On smooth indoor boards, a small robot's drive wheel needs a tyre with a fine tread that runs quietly and grips under a load of about 3 N. The rim is 68 mm in diameter and 20 mm wide, with a central channel 65 mm in diameter that is 15 mm wide at the bottom and 16 at the mouth, and its axle runs 37 mm above the floor. When a hand stops the tyre, it must take up to 0.3 N m from the rim without creeping, yet pupils change it by hand without glue; 2,000 are needed a year.

Grip and a fit by stretching both point to natural rubber, moulded as one ring. The axle height sets 74 mm outside on the rim, and 19.4 mm of width stays just inside the rim's edges. The ring is moulded 72.6 mm outside, since the stretch adds about 1.4 mm: moulded at 74 mm, it would measure about 75.4 mm on the rim, and the axle would run 0.7 mm too high. Ribs only 0.6 mm deep leave 2.45 mm of wall under them, which holds the ring on the rim.

An inner rib fills the rim's channel and keeps the tyre from walking off sideways. All inside diameters are 1.5 mm under the rim's, a stretch of about 2 %. For a soft rubber of 2.5 MPa modulus, that gives roughly 4 N of hoop tension and 25 N of total pressure on the rim. At a friction of 0.5 it holds 12 N, against 0.3 N m / 34 mm = 9 N; this is an estimate to be tested.

The tread has 94 cross ribs, 0.6 mm deep. At a pitch of 2.5 mm the wheel drops less than 0.02 mm between ribs, so it runs smoothly. Each rib slopes from a 1.9 mm foot to a 0.4 mm tip, which lets it leave the mould.

The model, in FreeCAD:

```python
"""Ribbed tyre."""

import math

import FreeCAD as App
import Part
from FreeCAD import Vector

TYRE_D, TYRE_W = 72.6, 19.4  # as moulded; stretched on the rim, it is 74 outside
RIBS, RIB_DEPTH, RIB_TIP, RIB_FOOT = 94, 0.6, 0.4, 2.1
RIM_D = 68
BED_D, BED_W, BED_MOUTH = 65, 15, 16  # channel that keeps the tyre on
TYRE_STRETCH = 1.5  # the tyres are moulded 2 % under the rim


def section(*points):
    """Half section (r, z) of a round piece."""
    corners = [Vector(r, 0, z) for r, z in points]
    return Part.Face(Part.makePolygon(corners + corners[:1]))


def polar(radius, angle):
    return Vector(radius * math.cos(angle), radius * math.sin(angle), 0)


def tread_outline(count, depth, tip, foot):
    root = TYRE_D / 2 - depth
    # where the flank of a rib comes out of the root circle
    x, y = root - 0.1, foot / 2
    dx, dy = TYRE_D / 2 - x, tip / 2 - y
    a, b, c = dx**2 + dy**2, x * dx + y * dy, x**2 + y**2 - root**2
    t = (-b + math.sqrt(b**2 - a * c)) / a
    foot_angle = math.atan2(y + t * dy, x + t * dx)
    tip_angle = math.atan2(tip / 2, TYRE_D / 2)
    tip_radius = math.hypot(TYRE_D / 2, tip / 2)

    pitch = 2 * math.pi / count
    edges = []
    for i in range(count):
        mid = i * pitch
        corners = [
            polar(root, mid - foot_angle),
            polar(tip_radius, mid - tip_angle),
            polar(tip_radius, mid + tip_angle),
            polar(root, mid + foot_angle),
        ]
        edges += [Part.LineSegment(p, q).toShape() for p, q in zip(corners, corners[1:])]
        next_foot = polar(root, (i + 1) % count * pitch - foot_angle)
        edges.append(Part.Arc(corners[-1], polar(root, mid + pitch / 2), next_foot).toShape())
    return Part.Face(Part.Wire(edges))


def tyre_room():
    """What a tyre leaves free for the rim."""
    side = [((RIM_D - TYRE_STRETCH) / 2, TYRE_W / 2), ((RIM_D - TYRE_STRETCH) / 2, BED_MOUTH / 2), ((BED_D - TYRE_STRETCH) / 2, BED_W / 2)]
    return section((0, TYRE_W / 2), *side, *[(r, -z) for r, z in reversed(side)], (0, -TYRE_W / 2))


def tyre(*tread):
    ring = tread_outline(*tread).translated(Vector(0, 0, -TYRE_W / 2)).extrude(Vector(0, 0, TYRE_W))
    return ring.cut(tyre_room().revolve(Vector(0, 0, 0), Vector(0, 0, 1), 360))


result = tyre(RIBS, RIB_DEPTH, RIB_TIP, RIB_FOOT)
Part.show(result)
```
